A vehicle shows its state by short light strips, let into aluminium rails. This part covers one strip and spreads its light.

- The pocket is 116.6 x 14.6 with corner radii of 3.3, and 6 deep.
- A lamp board 1.6 thick lies on its floor. Six lamps, up to 2.5 high, sit within 45 of the middle.
- The pocket's floor has M3 threads at ±52, 7 deep; the board has matching holes.
- The lens should stand just proud of the rail, and no screw head may stand out of it.
- Cleanroom wiping, indoor use.
- Each year 96 are needed in white, and 48 of the same shape in green.

A moulded lens would need a tool that 144 pieces a year don't justify. I cut the outline by laser from opal acrylic and mill the rest. The laser leaves stress in the edges, and the alcohol of cleanroom wipes would craze them. So the finished lenses must be annealed, at 80 °C for two hours, and cool slowly in the oven.

The lens is 116 x 14 with corners of radius 3, so it drops into the pocket with 0.3 all round. It is 5 thick: the board leaves 4.4 of depth, and the lens stands 0.6 proud.

From behind, a hollow of 93 x 11 and 3 deep makes room for the lamps. It leaves a 2 mm front to scatter the light, and solid ends that press the board down.

M3 button screws go through those ends at ±52. Their heads are 1.65 high and lie in counterbores 2 deep. That leaves 3 mm of acrylic under each head.

CAD program (FreeCAD, mm):

```python
"""Diffuser."""

import FreeCAD as App
import Part
from FreeCAD import Vector

CLEAR = {3: 3.4, 4: 4.5, 5: 5.5, 6: 6.6, 8: 9, 12: 13.5}
COUNTERBORE = {3: 6.5, 4: 7.8, 5: 9.5, 6: 11, 8: 15}
LIGHT = (116, 14)
LIGHT_SCREW = 52
LIGHT_DEPTH = 6
LENS_PROUD = 0.6
BOARD_T = 1.6


def both(*values):
    return sorted({s * v for v in values for s in (-1, 1)})


def grid(xs, ys):
    return [(x, y) for x in xs for y in ys]


def rounded_box(length, width, height, r):
    """A box centred on the Z axis, standing on z = 0, with round upright edges."""
    box = Part.makeBox(length, width, height, Vector(-length / 2, -width / 2, 0))
    upright = [e for e in box.Edges if e.BoundBox.ZLength > height / 2]
    return box.makeFillet(r, upright)


def drilled(shape, z, spots, d, depth):
    """Holes that go down from height z."""
    for x, y in spots:
        shape = shape.cut(Part.makeCylinder(d / 2, depth, Vector(x, y, z - depth)))
    return shape


def counterbored(shape, z, spots, m, depth, sunk):
    shape = drilled(shape, z, spots, CLEAR[m], depth)
    return drilled(shape, z, spots, COUNTERBORE[m], sunk)


LENS_SUNK = 2

high = LIGHT_DEPTH - BOARD_T + LENS_PROUD
lens = rounded_box(*LIGHT, high, 3)
lens = lens.cut(rounded_box(2 * LIGHT_SCREW - 11, LIGHT[1] - 3, high - 2, 2.5))
lens = counterbored(lens, high, grid(both(LIGHT_SCREW), [0]), 3, high, LENS_SUNK)

result = lens.removeSplitter()
Part.show(result)
```
